- Soft stop for the return stroke of a pneumatic slide, between a moving aluminium plate and a fixed aluminium face.
- Datum: the plate's face. The fixed face must be met 2 mm from it.
- The plate offers a 5 mm hole through a 3 mm web; behind that, a 7 mm pocket 7 deep. The pad must hold there without glue and be replaceable.
- On the fixed face only a circle of about 9.4 mm is flat between two bores.
- Energy 0.1 J, with 211 N of air still pushing; peak near 800 N.
- Shop air, some grease, −20 to 70 °C.
- 3,000 pieces a year.

One moulded TPU piece can be both spring and fastener. The disc is 10 mm across and 2 thick, with a 0.3 mm chamfer that keeps its front to the flat of the fixed face.

Over the plate's 5 mm hole the disc has only the free stem behind it, so a ring of 59 mm² carries the load. At an assumed modulus of 40 MPa its stiffness is 59 × 40 / 2 = 1.18 kN/mm if grease lets its faces slip, and about 1.8 times as much, 2.1 kN/mm, if they grip. Taking up 0.1 J and the air's push squashes it by 0.63 mm at 0.74 kN in the first case and by 0.43 mm at 0.89 kN in the second, a fifth to a third of its thickness. The peak is thus within about 12% of 800 N. That estimate needs a test, above all at −20 °C, where TPU stiffens.

A 4.9 mm stem, 3.1 long, passes the web. Behind it a 6 mm barb, 0.5 mm larger than the hole all round, tapers to 4 mm so that it pushes through and holds. The tool parts at the disc's seat face, and the barb is soft enough to strip out without a slide.

The part in FreeCAD (millimetres):

```python
"""Pad. z = 0 bears on the end plate; its barb snaps through the plate's web."""

import FreeCAD as App
import Part
from FreeCAD import Vector

EDGE = 0.3  # chamfer round the disc's front
BODY_L = 87
TABLE_L = 88
TABLE_X = 1
PAD_HOLE_D = 5
PAD_WEB = 3
PAD_D, PAD_BARB_D, PAD_BARB_LAND, PAD_BARB_L, PAD_TIP_D, PAD_PLAY = 10, 6, 0.5, 2.5, 4, 0.1
PAD_T = TABLE_X + TABLE_L - BODY_L


def rim(part, d, z):
    """The round edge of that diameter at that height."""
    return [e for e in part.Edges if isinstance(e.Curve, Part.Circle) and abs(e.Curve.Radius - d / 2) < 1e-3 and abs(e.Curve.Center.z - z) < 1e-3]


disc = Part.makeCylinder(PAD_D / 2, PAD_T, Vector(0, 0, -PAD_T))
disc = disc.makeChamfer(EDGE, rim(disc, PAD_D, -PAD_T))
stem = Part.makeCylinder((PAD_HOLE_D - PAD_PLAY) / 2, PAD_WEB + PAD_PLAY)
land = Part.makeCylinder(PAD_BARB_D / 2, PAD_BARB_LAND, Vector(0, 0, PAD_WEB + PAD_PLAY))
tip = Part.makeCone(PAD_BARB_D / 2, PAD_TIP_D / 2, PAD_BARB_L - PAD_BARB_LAND, Vector(0, 0, PAD_WEB + PAD_PLAY + PAD_BARB_LAND))
pad = disc.multiFuse([stem, land, tip]).removeSplitter()

result = pad
Part.show(result)
```
